This plate is the frame of a toy gripper. It carries a syringe, guides a slider and holds two jaws.

Datum: a point on the centreline; distances forward unless stated.

- Side plates: inner faces 20 mm to each side, 3 mm thick, with mortises for tenons 17 x 3 mm centred at 25.
- Jaw pins: 4.75 mm, fixed, 8 mm to each side, at 78.
- Slider pins: 4.75 mm, 8 mm to each side, guided straight from 40.7 to 63.2.
- Syringe: 14.4 mm barrel lying on top, from 12 forward to 50 behind. Its 1.8 mm flange, at 11, is 16.4 mm wide and stands with its long way upright, so it reaches 12.5 mm above and below the axis. It pushes with 25 N and pulls with 9.
- Rubber bands hold the barrel down, 10 and 22 mm behind.
- The plunger's 15 mm thumb plate, on the same axis, travels from 32.4 to 54.9.
- Load: 0.5 N at 163.
- 20,000 a year.

One routed piece of 3 mm plywood does it all, since every job is a hole, a slot or an edge.

The barrel lies on the deck, so its flange and thumb plate reach below the top face. The flange drops into a cross slot 2.2 mm wide, which takes both push and pull. The thumb plate dips only 0.3 mm, over a width of 4.2 mm, and a slot 5.6 mm wide clears it along its travel.

Two slots of 5.2 mm guide the slider's pins. Their front ends stop the pins at 63.2 mm; at the rear they have 5 mm to spare. Between guide and relief 2.6 mm of wood remains. At that section 24 mm of width is left. The push, 8.7 mm above the deck's middle, and the load together bend it with (25 x 8.7 + 0.5 x 129) / 36 = 8 N/mm².

Towards the rear the deck narrows to a tail 16 mm wide, close to the barrel's diameter, so the bands pull the barrel down. The tenons' roots are relieved for the cutter.

The part in build123d (millimetres):

```python
"""Deck. The origin is the brief's datum, on the underside; y runs rearward, so distances forward are negative, and z runs up."""

from math import asin, atan2, cos, hypot, sin
from build123d import *

PLY = 3
INSIDE_R = 0.8
DOWEL = 4.75
GLUE_HOLE = 4.9
FLANGE_W = 16.4
THUMB_T = 1.6
TOWER_X = 21.5  # middle of each plate
THUMB_SLOT_W = 2.2
DECK_TENON_Y = -25
DECK_TENON_L = 17
DECK_REAR, DECK_TAPER_Y, TAIL_W, TAIL_END = 5, -62, 16, 40
PIN_X, JAW_PIVOT_Y, SLIDER_PIN_Y, OVAL_R = 8, -78, -60, 7
GRIP_OPEN, GRIP_SHUT = 19.3, 1.9  # slider travel from where it stands, rearward until the jaws are wide open and forward until their pads meet
GRIP_SQUEEZE = 1.3  # more travel, to take up the pins' play and press the pads together
GUIDE_SLOT_W, GUIDE_SLOT_END = 5.2, -33
THUMB_RELIEF_W = 5.6  # clears the thumb plate's rim
FLANGE_Y = -11
THUMB_Y = 8.3


def outline(circles):
    """A face whose edge runs anticlockwise round circles (x, y, r), with straight tangents between them.
    A positive r is a round, a negative one a hollow, 0 a corner."""
    tangents = []
    for (x0, y0, r0), (x1, y1, r1) in zip(circles, circles[1:] + circles[:1]):
        heading = atan2(y1 - y0, x1 - x0) - asin((r1 - r0) / hypot(x1 - x0, y1 - y0))
        out = Vector(sin(heading), -cos(heading))
        tangents.append((Vector(x0, y0) + out * r0, Vector(x1, y1) + out * r1))
    with BuildSketch() as shape:
        with BuildLine():
            for (start, end), (onward, _) in zip(tangents, tangents[1:] + tangents[:1]):
                Line(start, end)
                if (onward - end).length > 1e-6:
                    TangentArc(end, onward, tangent=end - start)
        make_face()
    return shape.sketch


def corners(*points):
    return [(x, y, 0) for x, y in points]


def mirrored(half):
    """The right half of an outline, from the bottom up, and its mirror image."""
    return half + [(-x, y, r) for x, y, r in reversed(half) if x]


def reliefs(*roots):
    """Room for the cutter at a tenon's roots (x, y, way x, way y). The ways run along the tenon, so its mortise hides them."""
    with BuildSketch() as shape:
        with Locations([(x + i * INSIDE_R, y + j * INSIDE_R) for x, y, i, j in roots]):
            Circle(INSIDE_R)
    return shape.sketch


half, tail = TOWER_X - PLY / 2, TAIL_W / 2
front, rear = DECK_TENON_Y - DECK_TENON_L / 2, DECK_TENON_Y + DECK_TENON_L / 2
shut, opened = SLIDER_PIN_Y - GRIP_SHUT - GRIP_SQUEEZE, SLIDER_PIN_Y + GRIP_OPEN
with BuildPart() as deck:
    with BuildSketch():
        add(outline(mirrored([(PIN_X, JAW_PIVOT_Y, OVAL_R), (half - OVAL_R, DECK_TAPER_Y, OVAL_R),
                              *corners((half, front), (half + PLY, front), (half + PLY, rear), (half, rear)),
                              (half - PLY, DECK_REAR - PLY, PLY), (tail + PLY, DECK_REAR + PLY, -PLY), (tail - PLY, TAIL_END - PLY, PLY)])))
        add(reliefs(*[(i * half, y, i, 0) for i in (-1, 1) for y in (front, rear)]), mode=Mode.SUBTRACT)
        with Locations((-PIN_X, JAW_PIVOT_Y), (PIN_X, JAW_PIVOT_Y)):
            Circle(GLUE_HOLE / 2, mode=Mode.SUBTRACT)
        with Locations((-PIN_X, GUIDE_SLOT_END), (PIN_X, GUIDE_SLOT_END)):
            RectangleRounded(GUIDE_SLOT_W, GUIDE_SLOT_END - shut + DOWEL / 2, INSIDE_R, align=(Align.CENTER, Align.MAX), mode=Mode.SUBTRACT)
        with Locations((0, (shut + opened) / 2 + THUMB_Y)):
            SlotCenterToCenter(opened - shut + THUMB_T, THUMB_RELIEF_W, rotation=90, mode=Mode.SUBTRACT)
        with Locations((0, FLANGE_Y)):
            SlotCenterToCenter(FLANGE_W, THUMB_SLOT_W, mode=Mode.SUBTRACT)
    extrude(amount=PLY)

result = deck.part
```
